Where a robot joint's three wires leave a plastic sleeve, they must be held so that the joint's twisting, up to a full turn either way, never reaches the crimps beyond. This part does the holding. The wires are 2 mm thick, lie side by side 2.2 mm apart with the middle one on the sleeve's axis, and already have their terminals on, so nothing can be threaded over them. The sleeve's mouth is 16.2 mm across at its end face, narrows by 0.55 degrees a side going in, and has a rounded edge; its head is 22 mm across. An assembler fits it by hand, and it must come out again for service. Gear oil may be about. Production is 18,000 a year.

Rubber can grip three wires evenly without cutting their insulation, and NBR stands oil. I compression mould it as a plug with a slot.

The slot runs in from one side to just past the axis, through the rim as well, so the finished wires are laid in sideways. It is 1.7 mm wide for 2 mm wires, which already pinches them by 0.3 mm. The plug is 16.5 mm across at its root, 0.3 mm more than the mouth, so pushing it home squeezes the slot shut and tightens the hold.

It goes 6 mm deep and tapers at the sleeve's own angle, so it presses along its whole length, with a chamfer at the tip to start it. A rim 21 mm across and 1 mm thick stops it at the end face and gives fingers an edge to pull. It lies within the sleeve's 22 mm head.

The part in build123d (millimetres):

```python
"""Large wire grip."""

from math import radians, tan
from types import SimpleNamespace
from build123d import *

RACE_SEAT = 0.03  # play of a bearing in its seat, H7
DRAFT = 1.5
SUNK = {3: (6.72, 2), 4: (8.96, 2.5)}  # ISO 10642: head, key
TORX_CONE = 6.3
LARGE = SimpleNamespace(
    name="Large",
    r=57.5,  # housing
    face=-65,  # housing's output end
    neck=60,  # port's shoulder
    seam=13,  # shoulder to the neighbour, under the band
    gap=0.5,  # collar's end to the neighbour
    band=1.5,
    mouth=(8, 40.5, 59),  # height of the slanted mouth at the back, on the axis and over the port
    crown=65, crown_tilt=7, crown_r=700, lid_edge=7, lid_draft=3, skirt=2.5,
    post_r=49, post_angles=(45, 135, 225, 315), top_posts=(15, 6, 6, 15),
    wall=2.3, window=(22, -12, 40), ribs=(60, 90, 120, 240, 270, 300),
    spigot_r=52.5, spigot=11.5, seam_m=4, seam_screw=10, seam_n=10, seam_at=7, seam_head=SUNK[4][0],
    gear_size=25, gear_r=55, ring_h=18.5, rim_h=3, plate_h=5, ledge_h=8.5,
    gear_m=4, gear_screw=35, gear_pcr=51, gear_n=12, gear_pin=10,
    spline_r=42.5, pitch_r=32, pilot_r=33, cam_h=9, out_pcr=38.5, out_screw=12, out_n=16,
    journal_r=15, journal_fit=0.012, race_r=21, race_h=7, cam_r=16.5, rotor_r=14.5, brake_r=12.5, bore_r=10.5,
    snap=(21.6, 2.3, 1.5), shaft_seal_r=18.5, shaft_seal_h=4, preload_strip=0.5, flat=0.8,  # snap ring: groove's radius, width, thickness
    stator_r=42.5, stack_h=23, coil_h=5.5, air_r=31.5, stator_rim=2.2,
    deck=7, deck_h=3.5, pulpit_back=38.5, heat_angles=(244, 296), sleeve_r=9.5, sleeve_wall=2,
    star_root=17.5, star_tip=32, star_root_w=7, star_fillet=3, star_hub=19.5, star_hub_round=14,
    pin_at=29, shim_r=17.5, clip_h=1.2, groove_r=11.95, spring_h=2.4, spring_strip=1.35,
    encoder_r=19, guard_r=32, board_r=53, wire=2, reader_angle=105, motor_angle=270,
    plug_r=35.5, shaft_plug=(40, 70), brake_plug=(38, 202), tabs=(4.8, 6.3), anchor_r=27,
    rated=135, peak=150,  # the motor's 1.8 N m x 101 x 0.75, under the gear's limit of 140 for the mean torque; the controller limits the peak
)
SMALL = SimpleNamespace(
    name="Small",
    r=37.5,
    face=-46.7,
    neck=45,
    seam=8,
    gap=0.4,
    band=1,
    mouth=(13.5, 33.5, 39),
    crown=60, crown_tilt=0, crown_r=400, lid_edge=8, lid_draft=3, skirt=1.5,
    post_r=29.5, post_angles=(60, 180, 300), top_posts=(12, 12, 12),
    wall=2, window=(15, -7, 25), ribs=(),
    spigot_r=33, spigot=8, seam_m=3, seam_screw=8, seam_n=8, seam_at=3.3, seam_head=TORX_CONE,
    gear_size=14, gear_r=35, ring_h=13, rim_h=2.5, plate_h=4, ledge_h=6,
    gear_m=3, gear_screw=25, gear_pcr=32, gear_n=8, gear_pin=8,
    spline_r=25.5, pitch_r=18, pilot_r=19, cam_h=6, out_pcr=22, out_screw=8, out_n=8,
    journal_r=8.5, journal_fit=0.01, race_r=13, race_h=5, cam_r=9.5, rotor_r=8, brake_r=7, bore_r=5.75,
    snap=(13.4, 1.75, 1.2), shaft_seal_r=11.5, shaft_seal_h=3, preload_strip=0.3, flat=0.5,
    stator_r=25, stack_h=14, coil_h=4, air_r=17.5, stator_rim=1.6,
    deck=4, deck_h=3, pulpit_back=25.8, heat_angles=(), sleeve_r=5.25, sleeve_wall=1.5,
    star_root=10.5, star_tip=22, star_root_w=5, star_fillet=2, star_hub=11.5, star_hub_round=8,
    pin_at=19.5, shim_r=10, clip_h=1, groove_r=6.7, spring_h=1.5, spring_strip=0.8,
    encoder_r=13, guard_r=18, board_r=33.5, wire=1.6, reader_angle=97.5, motor_angle=260,
    plug_r=21.5, shaft_plug=(25, 138), brake_plug=(27, 212), tabs=(2.8, 4.8), anchor_r=14.5,
    rated=14, peak=28,  # the gear's limit for the mean torque, under the motor's 0.42 x 101 x 0.7; the controller limits the peak
)
SLIDE_RING = 0.5
BEAD_OUT = 2
BOARD_POST = 15
GUARD_POST = 20
BOARD_H, GUARD_H = 1.6, 1
SHIM_H, LINING_H, STAR_H, PRELOAD_H = 0.5, 0.8, 1.5, 1.4
SNAP_PLAY, SNAP_EDGE = 0.1, 2
CORD_GROOVE = 2
STATIC_CORD = 1
STATIC_GROOVE = 1.5
PILOT_H, PILOT_CORD_AT, TRACK_SEAT, TRACK_CLEAR = 3, 1.1, 0.7, 0.3  # the output flange's pilot, and its seat for the encoder's track
DISC_LIP = 0.5
DISC_GAP = 2
PULPIT_H = 10
LANE_GAP = 0.2
GRIP_L, GRIP_RIM, GRIP_PRESS, GRIP_PINCH = 6, 1, 0.15, 0.3  # the rubber plug that clamps the wires in a sleeve
SLEEVE_HEAD = 1.2
for j in (LARGE, SMALL):
    j.flange_low, j.flange_top = j.face - j.gap - j.spigot, j.face - 1
    j.seam_z = j.face - j.seam + j.seam_at
    j.out_seat = j.flange_low + j.gear_m + 0.5
    j.hub_top = j.flange_top + PILOT_H
    j.hub_floor = j.hub_top - j.race_h - PRELOAD_H
    j.cam_low = j.hub_top + 1.5
    j.ring_low = j.face + 0.5 + j.gear_m
    j.rim_low = j.ring_low + j.ring_h
    j.plate_low = j.rim_low + j.rim_h
    j.ledge = j.plate_low + j.plate_h
    j.race_low = j.ledge - 2.5 - j.race_h
    j.boss_low, j.boss_top = j.race_low - j.snap[2] - SNAP_EDGE, j.race_low + j.race_h + 0.5 + j.shaft_seal_h
    j.snap_groove = (j.race_low - j.snap[2], j.race_low + SNAP_PLAY)
    j.cord_z = j.hub_top - j.race_h / 2
    j.cord_groove = (j.cord_z - CORD_GROOVE / 2, j.cord_z + CORD_GROOVE / 2)
    j.pilot_groove = (j.flange_top + PILOT_CORD_AT - STATIC_GROOVE / 2, j.flange_top + PILOT_CORD_AT + STATIC_GROOVE / 2)
    j.hat_rim_r = j.spline_r + 2.5
    j.rim_cord_r = j.hat_rim_r + STATIC_CORD
    j.track_r, j.track_low = j.spline_r + TRACK_CLEAR, j.flange_top - TRACK_SEAT
    j.ceiling = j.deck - j.deck_h
    j.stack_top = j.ceiling - 1.5 - j.coil_h
    j.stack_low = j.stack_top - j.stack_h
    j.shim_low = j.deck + 1
    j.star_low = j.shim_low + LINING_H
    j.star_top = j.star_low + STAR_H
    j.spring_low = j.star_top + LINING_H
    j.pulpit = j.deck + PULPIT_H
    j.clip_low = j.spring_low + j.spring_h + SHIM_H
    j.board = j.deck + BOARD_POST
    j.shaft_top = j.board - DISC_GAP - DISC_LIP
    j.flat_r = j.brake_r - j.flat
    j.board_top = j.board + BOARD_H
    j.guard = j.board_top + GUARD_POST
    j.sleeve_low, j.sleeve_top = j.flange_low - SLEEVE_HEAD, j.guard + GUARD_H + 1.5
    j.gear_angles = [j.reader_angle + (k + 0.5) * 360 / j.gear_n for k in range(j.gear_n)]
    j.pin_angle = j.reader_angle + 180
    j.seat_r = j.race_r + RACE_SEAT / 2
    j.reader_r, j.reader_hole_at = j.gear_pcr - 1.5, j.gear_pcr - 0.8
    j.wire_r = j.board_r - 1.4  # leads rise here, through notches in the board's edge
    j.wire_bend, j.lane = 3.3 * j.wire, j.wire + LANE_GAP
    j.links = {"port": (j.plug_r, 0), "shaft": j.shaft_plug}
    j.plugs = {"motor": (j.plug_r, j.motor_angle), "encoder": (j.wire_r - 11, j.reader_angle), "brake": j.brake_plug}
    j.collar_r = j.r - j.band - SLIDE_RING
    j.bead_r = j.r + BEAD_OUT + 0.6  # the lid's bead, at the foot of its draft


def lean(depth, angle=DRAFT):
    return abs(depth) * tan(radians(angle))


def eased(corners):
    """Each corner (r, z) of a closed outline as points (r, z, radius of the arc that leads there). A third number chamfers the corner or, if negative, rounds it."""
    out = []
    for k, (r, z, *size) in enumerate(corners):
        if not size:
            out.append([(r, z, 0)])
            continue
        here = Vector(r, z)
        back, on = ((Vector(*other[:2]) - here).normalized() for other in (corners[k - 1], corners[(k + 1) % len(corners)]))
        radius = max(-size[0], 0)
        leg = radius / tan(radians(back.get_angle(on)) / 2) if radius else size[0]
        first, last = here + back * leg, here + on * leg
        out.append([(first.X, first.Y, 0), (last.X, last.Y, radius if back.cross(on).Z > 0 else -radius)])
    return out


def outline(corners, plane=Plane.XY):
    points = [point for corner in eased(corners) for point in corner]
    with BuildSketch(plane) as sketch:
        with BuildLine():
            for start, (*end, radius) in zip(points[-1:] + points, points):
                RadiusArc(start[:2], tuple(end), radius) if radius else Line(start[:2], tuple(end))
        make_face()
    return sketch.sketch


def half_section(outside, inside=()):
    """Half the section of a round piece, from its outside and inside, both listed upward."""
    return outline([*outside, *inside[::-1]], Plane.XZ)


def sleeve_mouth(j):
    return j.sleeve_r - j.sleeve_wall + lean((j.sleeve_top - j.sleeve_low) / 2, 0.55)


j = LARGE

r = sleeve_mouth(j) + GRIP_PRESS
with BuildPart() as grip:
    revolve(half_section([(0, -GRIP_RIM), (j.sleeve_r + GRIP_RIM, -GRIP_RIM), (j.sleeve_r + GRIP_RIM, 0), (r, 0), (r - lean(GRIP_L, 0.55), GRIP_L, 0.6), (0, GRIP_L)]), Axis.Z)
    with BuildSketch():
        SlotCenterPoint((0, j.sleeve_r), (0, -j.lane), j.wire - GRIP_PINCH)
    extrude(amount=GRIP_L, both=True, mode=Mode.SUBTRACT)

result = grip.part
```
